Where a cable conduit enters a robot's elbow, its end must be held but free to turn, so that the elbow's motion does not wring it. Design the hood that does this.

The hood stands on a flat steel plate; measure from the conduit's centre and the plate's face. The plate has four M4 threads at (±23, ±23). On the conduit, 42 mm across, sits a ring 52 in diameter and 12 high, its foot on the plate. The conduit leaves square to the plate, then bends away. Keep within a 62 mm square and 20 mm of height: one of the plate's own screws, with a head 7.6 across, is at (35, -31).

The ring turns slowly, back and forth, all day. Someone may grab the conduit and pull with 300 N. Expect coolant mist and 0 to 45 °C. We need 300 a year, one on each robot.

At 300 a year I print it in PA12 powder: no mould to pay for, and a tough plastic that slides well against the ring.

It is a 60 mm square block, 16 high. From below, a socket of 52.5 diameter and 12.5 depth takes the ring with a quarter of a millimetre round it and half a millimetre above, so it turns without rattling much. Above the socket, a lip 3.5 thick closes in to 43, a loose fit on the conduit, with a 1 mm chamfer at the mouth against chafing.

A straight 300 N pull spread round the lip bends it at 300 / (π × 47) × 2.4 × 6 / 3.5² = 2.4 MPa; a slanting pull loads one side more and is to be tested. Four 4.5 mm holes run through the corners, with 4 mm of wall to the socket. The upper edges are rounded to 3.

CAD program (build123d, mm):

```python
"""Conduit hood. Shuts in the ring on the conduit's end, which turns in it as the elbow's motion rolls the conduit."""

import math
from build123d import *

LEAD = 0.5
CLEAR = {3: 3.4, 4: 4.5, 5: 5.5, 6: 6.6, 8: 9, 10: 11, 16: 18}  # ISO 273 medium, except M16, which has 17.5 there
SPOUT_W = 60
SPOUT_H = 16
SPOUT_SCREWS = [(u, v) for u in (-23, 23) for v in (-23, 23)]
SWIVEL_D = 52
SWIVEL_L = 12
SWIVEL_PLAY = 0.5
CONDUIT_D = 42
CUT = Mode.SUBTRACT


def outline(corners):
    """A face through corners (u, v) or (u, v, radius)."""
    spots, runs = [Vector(c[0], c[1]) for c in corners], []
    for k, here in enumerate(spots):
        r = corners[k][2] if len(corners[k]) > 2 else 0
        back, on = (spots[k - 1] - here).normalized(), (spots[(k + 1) % len(spots)] - here).normalized()
        half = math.radians(back.get_angle(on)) / 2
        runs.append([here + back * (r / math.tan(half)), here + (back + on).normalized() * (r / math.sin(half) - r), here + on * (r / math.tan(half))] if r else [here])
    edges = []
    for before, run in zip(runs[-1:] + runs, runs):
        if (run[0] - before[-1]).length > 1e-5:
            edges.append(Edge.make_line(before[-1], run[0]))
        if len(run) > 1:
            edges.append(Edge.make_three_point_arc(*run))
    return Face(Wire(edges))


def spun(profile, at=Location()):
    """A profile of corners (radius, z) turned about z."""
    return Solid.revolve(Plane.XZ * outline(profile), 360, Axis.Z).moved(at)


def rod(d, start, end, at=Location()):
    return Solid.make_cylinder(d / 2, abs(end - start), Plane.XY.offset(min(start, end))).moved(at)


def holes(at, points, d, start, end):
    """Cuts holes along the z of a place, from start to end."""
    add([rod(d, start, end, at * Pos(*p)) for p in points], mode=CUT)


def seat(at, d, mouth, floor, lead=LEAD):
    """Cuts a bore with its lead-in chamfer."""
    way = math.copysign(lead, floor - mouth)
    add(spun([(0, mouth - way), (d / 2 + 2 * lead, mouth - way), (d / 2, mouth + way), (d / 2, floor), (0, floor)], at), mode=CUT)


HERE = Location()

with BuildPart() as hood:
    with BuildSketch():
        RectangleRounded(SPOUT_W, SPOUT_W, 7)
    extrude(amount=SPOUT_H)
    fillet(hood.faces().sort_by(Axis.Z)[-1].edges(), 3)
    seat(HERE, CONDUIT_D + 1, SPOUT_H, 0, 1)
    seat(HERE, SWIVEL_D + SWIVEL_PLAY, 0, SWIVEL_L + SWIVEL_PLAY)
    holes(HERE, SPOUT_SCREWS, CLEAR[4], 0, SPOUT_H)

result = hood.part
```
